Side wall for the electrical cabinet behind a furnace frame, seen from the machine's left. It also has to give the rear door something to seal and lock against. 30 a year.

Measure x inward from the wall's outer face, y backward from the corner post's rear face, z up from the base rail.

The post takes M6 on the line x = 14. A frame rail closes the top at z = 1,315, and the frame ends at y = 160. A panel across the bottom of the back is held by M5 screws at x = 18, z = 30 and 175, from outside, with its inner face at y = 158.

The door's edge stops at x = 37, y = 140, and must press on a foam strip 10 mm wide and 5.5 mm thick, squeezed to about 4 mm. The lock's cam reaches in to x = 39 and pulls backward on a surface at y = 135.

Indoor air; painted like the other covers.

One folded sheet can be wall, door frame and lock strike together. I use DC01 steel, 1.2 mm thick, laser-cut, folded and powder coated.

From the post the section runs 27 mm along the post's rear face, 158 mm back as the wall, 35 mm inward as the rear flange, about 22 mm forward again, and ends in a 14 mm landing. The landing's rear face is at y = 136.2, which leaves 3.8 mm for the foam under the door's edge. Its front face is at y = 135, where the lock's cam pulls. The four bends also stiffen a wall 1,314 mm high, which has 0.5 mm of play at each end.

Three 6.6 mm holes at z = 105, 655 and 1,210 fix it to the post. The bottom panel's screws need threads that 1.2 mm sheet cannot give, so the rear flange has two 6.4 mm holes for press-in M5 nuts.

The model, in OpenSCAD:

```openscad
// Left cabinet side.

$fn = 96;

PROFILE = 60;
SLOT_OFF = 15;
HALF_W = 300;
REAR_Y = 570;
SIDE_X = HALF_W - PROFILE / 2;
OUTER_SLOT_X = SIDE_X + SLOT_OFF;
CASTOR_H = 75;
CASTOR_PLATE_T = 10;
BASE_Z = CASTOR_H + CASTOR_PLATE_T;
BASE_TOP = BASE_Z + PROFILE;
CABINET_TOP = 1520;
CABINET_Z = CABINET_TOP - PROFILE;
POST_Y = 350;
POST_BACK = POST_Y + PROFILE;
PANEL_T = 1.2;
GAP = 0.5;
CABINET_X = HALF_W - 1;
CABINET_BACK = REAR_Y - 2;
CABINET_FLANGE = 35;
CABINET_SCREWS = [250, 800, 1355];
LOCK_GRIP = 23;
LANDING = 14;
INLET_SCREWS = [for (z = [175, 320]) [-281, z]];
CLEAR_M6 = 6.6;
CLINCH_D = 6.4;
eps = 0.01;

function unit(v) = v / norm(v);
function left(v) = [-v[1], v[0]];

// The arc that rounds a square corner p between the directions a and b.
function bend(p, a, b, r, steps = $fn / 4) =
    [for (i = [0 : steps])
        let (w = 90 * i / steps)
        p + r * (b - a) + r * (a * sin(w) - b * cos(w))];

// The section of a sheet with square bends: one face follows the points, and the metal lies to their left.
module folded(points, t) {
    last = len(points) - 1;
    ways = [for (i = [0 : last - 1]) unit(points[i + 1] - points[i])];
    turns = [for (i = [1 : last - 1]) left(ways[i - 1]) * ways[i] > 0 ? 1 : 0];

    near = [
        points[0],
        for (i = [1 : last - 1])
            each bend(points[i], ways[i - 1], ways[i], t + t * turns[i - 1]),
        points[last]
    ];
    far = [
        points[0] + left(ways[0]) * t,
        for (i = [1 : last - 1])
            each bend(points[i] + left(ways[i - 1] + ways[i]) * t,
                      ways[i - 1], ways[i], t + t * (1 - turns[i - 1])),
        points[last] + left(ways[last - 1]) * t
    ];
    polygon(concat(near, [for (i = [len(far) - 1 : -1 : 0]) far[i]]));
}

// Holes towards the back, through a sheet whose front face holds the points.
module drill(d, points, depth) {
    for (p = points)
        translate([p[0], p[1] - eps, p[2]])
            rotate([-90, 0, 0])
                cylinder(d = d, h = depth + 2 * eps);
}

// A channel that opens inward; its origin is on its outer face, at the post and the base.
module cabinet_side() {
    deep = CABINET_BACK - POST_BACK;
    landing = deep - LOCK_GRIP + PANEL_T;
    line = [
        [CABINET_FLANGE + LANDING, landing],  // takes the door's seal
        [CABINET_FLANGE, landing],
        [CABINET_FLANGE, deep],
        [0, deep],
        [0, 0],
        [27, 0]
    ];

    difference() {
        translate([0, 0, GAP])
            linear_extrude(height = CABINET_Z - BASE_TOP - 2 * GAP)
                folded(line, PANEL_T);

        drill(CLEAR_M6,
              [for (z = CABINET_SCREWS) [CABINET_X - OUTER_SLOT_X, 0, z - BASE_TOP]],
              PANEL_T);
        drill(CLINCH_D,
              [for (s = INLET_SCREWS) [s[0] + CABINET_X, deep - PANEL_T, s[1] - BASE_TOP]],
              PANEL_T);
    }
}

cabinet_side();
```
